Floor of a 2.3 kg indoor walking robot; ten a year. Millimetres from the body's centre; z = 0 is the hip servos' mid-height.
- Six hip axes: (±111,±70), facing 50° off x, and (0,±100), facing y. Each servo sits on z −16, 32 wide, its 19-wide ridge 3 lower and ending 31.5 inboard; M2 nuts 36 inboard at ±8, 22.5 inboard at ±13.5. Load at each servo's screws 1.5 N·m; the leg sweeps 11 inboard.
- Walls on z −16: screws 32.5 inboard at ±20; 3.6 sockets at (±49.8,±58.2), (±21.9,±72.4), (±104.7,±27.1).
- Pack 105×34×22, central, removed downward; its plug at (−52,38.5), its balance plug at (−63.5,32.7) and the fuse at (−43.5,38.5) come out the same way. Cover on z 1.6: M2 at (±20,±22), (±59,−5). Hatch: M3 at (±59,−5).
- M2 boards on z −17.2: (−10.5,±43.5), (39,±43.5), (85.9,−22.9), (68.1,−5.1), (−84,−1), (−96,5); fuse board on z 15.2: (−69,26), (−69,51), (−30,26), (−30,51); its terminal's three screws, 6.35 apart along y about (−22.5,39.5), are turned from below.
- Lidar legs, 5.5 across, tapped M2.5 from below, on z 0: (−10,±28), (−80,±20).
- Bus adapter, 18×48×14.6, lengthwise at (−46,−44.5), on z −12.

Servos and walls both stand on z −16, so the rim and the six servo pads rise 8 mm from the underside to that one level. Between them the floor is only 2.4 mm. Ten trays a year pay for no mould; it is printed in PETG on its underside, in 0.4 mm layers, with the bay and bosses pointing up.

Each pad ends 19 mm inboard of its hip axis, 8 mm clear of the sweeping leg. A pocket 19.6 mm wide takes the servo's ridge and locates it, and sunk M2 screws grip 2.8 mm of pad. Pegs of 3 mm enter the walls' sockets.

The battery bay is open below, with 0.8 mm round the pack. It widens to a 40 x 50 mm well for the two plugs and the fuse, and on the other side to room for a finger. The lidar's legs stand in sockets 2 mm deep, and the bus adapter in two saddles with a bridge for a cable tie.

The part in CadQuery (millimetres):

```python
"""Chassis. A tray with a rim under the walls, a pad under each hip servo, the battery bay, open below, and the boards' bosses."""

import math
import cadquery as cq

HIP_X, HIP_Y, HIP_ANGLE, HIP_MID = 111, 70, 50, 100
HIPS = [(HIP_X, -HIP_Y, -HIP_ANGLE), (HIP_X, HIP_Y, HIP_ANGLE), (0, HIP_MID, 90), (-HIP_X, HIP_Y, 180 - HIP_ANGLE), (-HIP_X, -HIP_Y, HIP_ANGLE - 180), (0, -HIP_MID, -90)]
M2_CLEAR = 2.4
M2_PILOT = 1.7
M2_SINK = 4.4
M25_CLEAR = 2.9
M25_SINK = 5.6
HATCH_INSERT = (3, 4, 5)
PLASTIC_GRIP = 2
CHASSIS_GRIP = 2.8
PILOT_DEPTH = 6
FIT, LEAD_IN = 0.3, 0.5  # room between a print and what it passes; the chamfer at a pocket's mouth
SERVO_HALF = 16
SERVO_FLANGE = 16
RIDGE_HALF = 9.5
RIDGE_END = -31.5
RIDGE_FRONT = 19
SIDE_HOLES, SIDE_ROW, FOOT_HOLE, FOOT_ROW = [-6.5, -14.5, -22.5, -30.5], 13.5, -36, 8
ARM_TIP, ARM_HALF, SIDE_R, END_R = -19, 19, 50, 117
CHASSIS_UNDER = -24
FLOOR_TOP = -21.6
RIM = 5.5
PAD_END = -40
POST_U = -32.5
POST_V = 20
POST_D = 6.4
PEG_D, PEG_H, PEG_INSET, SIDE_PEGS, END_PEG = 3, 2.4, 3.5, (10, 44), 13  # two pegs locate each wall, at these angles round its scallop
LIDAR_X = -38
BATTERY = (105, 34, 22)
BAY_PLAY = 0.8
BAY_WALL = 2.4
BAY_TOP = 1.6
WELL_X, WELL_Y, FINGER_Y, WELL_R = (-71, -31), (2, 52), -31, 6  # the bay widens to a well for the pack's leads and plugs, and to a finger's room opposite
COVER_X = 20
COVER_Y = 22
HATCH_X = 59
HATCH_Y = -5
HATCH_POST_D = 9
BOARD_Z = -17.2
BOSS_D = 4.8
RAIL_AT = [(21, 43.5), (21, -43.5)]
RAIL_HOLES = [(-31.5, 0), (18, 0)]
FUSE_POLES = (6.35, 8, 7)
FUSE_AT = (-43, 38.5)
FUSE_Z = 15.2
FUSE_HOLES = [(x, s * 12.5) for x in (-26, 13) for s in (1, -1)]
FUSE_TERMINAL = (20.5, -1)
DRIVER_SLOT = 5.5  # in the floor, under the terminal's three screws
MONITOR_AT = (77, -14)
MONITOR_HOLES = [(8.9, -8.9), (-8.9, 8.9)]
LINK_AT = (-90, 2)
LINK_HOLES = [(6, -3), (-6, 3)]
ADAPTER_AT = (-46, -44.5)
ADAPTER_SIZE = (18, 48, 14.6)
ADAPTER_Z = -12
SADDLE_SEAT = 4
SADDLE_WALL = 1.6
SADDLE_HIGH = 2.8
TIE = (2.5, 1)
TIE_BRIDGE = 3.2
LIDAR_POSTS = [(28, 28), (28, -28), (-42, 20), (-42, -20)]  # RPLIDAR A1: 56 and 40 across, 70 apart
LIDAR_FOOT = 0
LIDAR_POST_D = 8.5
LIDAR_LEG_D, LIDAR_SOCKET, LIDAR_PLAY = 5.5, 2, 0.2  # each leg stands in a socket of its post
SIDES = (1, -1)
FOOT_HOLES = [(FOOT_HOLE, s * FOOT_ROW) for s in SIDES]
HIP_HOLES = FOOT_HOLES + [(SIDE_HOLES[2], s * SIDE_ROW) for s in SIDES]
ARMS = [cq.Location((x, y, 0), (0, 0, 1), angle) for x, y, angle in HIPS]


def on_arms(points, arms=ARMS):
    """Points given from a hip's axis, in the body's plan."""
    return [(arm * cq.Location((u, v, 0))).toTuple()[0][:2] for arm in arms for u, v in points]


POSTS = on_arms([(POST_U, -POST_V), (POST_U, POST_V)])
TIPS = on_arms([(ARM_TIP, -ARM_HALF), (ARM_TIP, ARM_HALF)])


def level(z):
    """A workplane at height z."""
    return cq.Workplane("XY", origin=(0, 0, z))


def scallop(k):
    """Ends, centre and radius of the hollow edge between arm k and the next."""
    a, b, radius = cq.Vector(TIPS[2 * k + 1]), cq.Vector(TIPS[(2 * k + 2) % 12]), SIDE_R if k % 3 else END_R
    along = (b - a).normalized()
    centre = (a + b) * 0.5 + cq.Vector(along.y, -along.x, 0) * math.sqrt(radius ** 2 - (b - a).Length ** 2 / 4)
    return a, b, centre, radius


def body_outline(z, inset=0.0):
    """Six arms with scallops between them."""
    outline = level(z)
    for k in range(len(ARMS)):
        a, b, centre, radius = scallop(k)
        start, middle, end = [(centre + (p - centre).normalized() * (radius + inset)).toTuple()[:2] for p in (a, (a + b) * 0.5, b)]
        outline = outline.lineTo(*start) if k else outline.moveTo(*start)
        outline = outline.threePointArc(middle, end)
    return outline.close()


def on_each_arm(z, start, end, width):
    """A rectangle along each arm, from start to end as measured from the hip's axis."""
    return level(z).pushPoints([arm * cq.Location(((start + end) / 2, 0, 0)) for arm in ARMS]).rect(end - start, width)


def wall_pegs(k):
    """Where the two pegs under wall k stand."""
    _, _, centre, radius = scallop(k)
    x, y = math.copysign(1, centre.x), math.copysign(1, centre.y)
    if k % 3:
        ways = [(x * math.sin(math.radians(angle)), y * math.cos(math.radians(angle))) for angle in SIDE_PEGS]
    else:
        ways = [(x * math.cos(math.radians(END_PEG)), s * math.sin(math.radians(END_PEG))) for s in SIDES]
    return [(centre.x - u * (radius + PEG_INSET), centre.y - v * (radius + PEG_INSET)) for u, v in ways]


def moved(points, *origins):
    return [(x + dx, y + dy) for dx, dy in origins for x, y in points]


BAY = (BATTERY[0] + 2 * BAY_PLAY, BATTERY[1] + 2 * BAY_PLAY)
SIDE_SCREWS = [(x * COVER_X, y * COVER_Y) for x in SIDES for y in SIDES]
HATCH_SCREWS = [(s * HATCH_X, HATCH_Y) for s in SIDES]
COVER_SCREWS = SIDE_SCREWS + HATCH_SCREWS  # the hatch's two posts take the cover's end screws from above
FLOOR_BOSSES = moved(RAIL_HOLES, *RAIL_AT) + moved(MONITOR_HOLES, MONITOR_AT) + moved(LINK_HOLES, LINK_AT)
FUSE_POSTS = moved(FUSE_HOLES, FUSE_AT)
LIDAR_SEATS = moved(LIDAR_POSTS, (LIDAR_X, 0))
CRADLE = cq.Location((ADAPTER_AT[0], ADAPTER_AT[1], ADAPTER_Z), (0, 0, 1), 90)
DRIVER_AT = (FUSE_AT[0] + FUSE_TERMINAL[0], FUSE_AT[1] - FUSE_TERMINAL[1])


def rounded_block(width, length, height, radius):
    """A block standing on the origin, with its upright edges rounded."""
    return cq.Workplane("XY").box(width, length, height, centered=(True, True, False)).edges("|Z").fillet(radius)


def bay(bottom, grow=0.0):
    """The pack's bay, with the well toward +y and the finger's room toward -y."""
    height = BAY_TOP - bottom
    block = rounded_block(BAY[0] + 2 * grow, BAY[1] + 2 * grow, height, BAY_PLAY + grow)
    for (x0, x1), (y0, y1) in ((WELL_X, WELL_Y), ((-BAY[0] / 2, WELL_X[1]), (FINGER_Y, 0))):
        room = rounded_block(x1 - x0 + 2 * grow, y1 - y0 + 2 * grow, height, WELL_R + grow)
        block = block.union(room.translate(((x0 + x1) / 2, (y0 + y1) / 2, 0)))
    return block.translate((0, 0, bottom))


def chamfer_mouth(body, face):
    """Chamfer the edge of the opening in a face."""
    return body.newObject(body.faces(face).val().innerWires()[0].Edges()).chamfer(LEAD_IN)


def cradle():
    """Two saddles for the bus adapter's ends, and between them a bridge for the cable tie."""
    (width, length, _), deep = ADAPTER_SIZE, ADAPTER_Z - FLOOR_TOP
    saddles = rounded_block(width + 2 * (FIT + SADDLE_WALL), length + 2 * (FIT + SADDLE_WALL), deep + SADDLE_HIGH, 2 + SADDLE_WALL).translate((0, 0, -deep))
    saddles = saddles.cut(rounded_block(width + 2 * FIT, length + 2 * FIT, SADDLE_HIGH, 2))
    saddles = chamfer_mouth(saddles, ">Z")
    return (
        saddles
        .cut(cq.Workplane("XY").box(2 * width, length - 2 * SADDLE_SEAT, 2 * deep))
        .union(level(-deep).rect(width - 2, 2 * SADDLE_SEAT).extrude(deep))
        .cut(level(-TIE_BRIDGE).rect(width, TIE[0] + 1).extrude(-2 * TIE[1]))
    )


chassis = body_outline(CHASSIS_UNDER).extrude(-SERVO_FLANGE - CHASSIS_UNDER)
tray = (
    body_outline(FLOOR_TOP, RIM).extrude(-FLOOR_TOP)
    .cut(on_each_arm(FLOOR_TOP, PAD_END, 0, 2 * SERVO_HALF).extrude(-FLOOR_TOP))
    .cut(on_each_arm(FLOOR_TOP, POST_U - M2_SINK, 0, 2 * POST_V + 3 * POST_D).extrude(-FLOOR_TOP))
)
chassis = chassis.cut(tray)

# The raised middle of each hip servo's case lies in one of these pockets, and is located by it.
ridge_length, ridge_width = FIT - RIDGE_END, 2 * (RIDGE_HALF + FIT)
chassis = chassis.cut(on_each_arm(-RIDGE_FRONT - 2 * FIT, RIDGE_END - FIT, 0, ridge_width).extrude(RIDGE_FRONT))
ridge_mouth = (
    cq.Workplane("XY", origin=(-ridge_length / 2, 0, -SERVO_FLANGE - LEAD_IN))
    .rect(ridge_length, ridge_width)
    .workplane(offset=LEAD_IN)
    .rect(ridge_length + 2 * LEAD_IN, ridge_width + 2 * LEAD_IN)
    .loft()
)
for arm in ARMS:
    chassis = chassis.cut(cq.Workplane(obj=ridge_mouth.val().moved(arm)))

pegs = (
    level(-SERVO_FLANGE)
    .pushPoints([peg for k in range(len(ARMS)) for peg in wall_pegs(k)])
    .circle(PEG_D / 2)
    .extrude(PEG_H)
    .faces(">Z").edges().chamfer(LEAD_IN)
)
chassis = chassis.union(pegs)

chassis = chassis.union(bay(FLOOR_TOP, BAY_WALL)).cut(bay(CHASSIS_UNDER))
chassis = chamfer_mouth(chassis, "<Z")

# a straight driver reaches the fuse board's terminal through this slot, which the hatch covers
chassis = chassis.cut(
    level(CHASSIS_UNDER).center(*DRIVER_AT).slot2D(2 * FUSE_POLES[0] + DRIVER_SLOT, DRIVER_SLOT, 90).extrude(FLOOR_TOP - CHASSIS_UNDER)
)

for points, d, top in ((SIDE_SCREWS, POST_D, BAY_TOP), (HATCH_SCREWS, HATCH_POST_D, BAY_TOP), (FUSE_POSTS, POST_D, FUSE_Z), (FLOOR_BOSSES, BOSS_D, BOARD_Z),
                       (LIDAR_SEATS, LIDAR_POST_D, LIDAR_FOOT + LIDAR_SOCKET)):
    chassis = chassis.union(level(CHASSIS_UNDER).pushPoints(points).circle(d / 2).extrude(top - CHASSIS_UNDER))
chassis = chassis.union(cq.Workplane(obj=cradle().val().moved(CRADLE)))

for points, z in ((FLOOR_BOSSES, BOARD_Z), (COVER_SCREWS, BAY_TOP), (FUSE_POSTS, FUSE_Z)):
    chassis = chassis.cut(level(z).pushPoints(points).circle(M2_PILOT / 2).extrude(-PILOT_DEPTH))
chassis = (
    chassis.copyWorkplane(level(LIDAR_FOOT + LIDAR_SOCKET))
    .pushPoints(LIDAR_SEATS)
    .cskHole(LIDAR_LEG_D + 2 * LIDAR_PLAY, LIDAR_LEG_D + 2 * (LIDAR_PLAY + FIT), 90, depth=LIDAR_SOCKET)
)
chassis = chassis.cut(level(CHASSIS_UNDER).pushPoints(HATCH_SCREWS).circle(HATCH_INSERT[1] / 2).extrude(HATCH_INSERT[2] + 1))

from_below = cq.Workplane(cq.Plane(origin=(0, 0, CHASSIS_UNDER), xDir=(1, 0, 0), normal=(0, 0, -1)))  # its y runs toward the body's -y
for points, clear, sink, seat in ((on_arms(HIP_HOLES), M2_CLEAR, M2_SINK, -SERVO_FLANGE - CHASSIS_GRIP), (POSTS, M2_CLEAR, M2_SINK, -SERVO_FLANGE - PLASTIC_GRIP),
                                  (LIDAR_SEATS, M25_CLEAR, M25_SINK, LIDAR_FOOT - PLASTIC_GRIP)):
    chassis = chassis.copyWorkplane(from_below).pushPoints([(x, -y) for x, y in points]).cboreHole(clear, sink, seat - CHASSIS_UNDER)

result = chassis
```
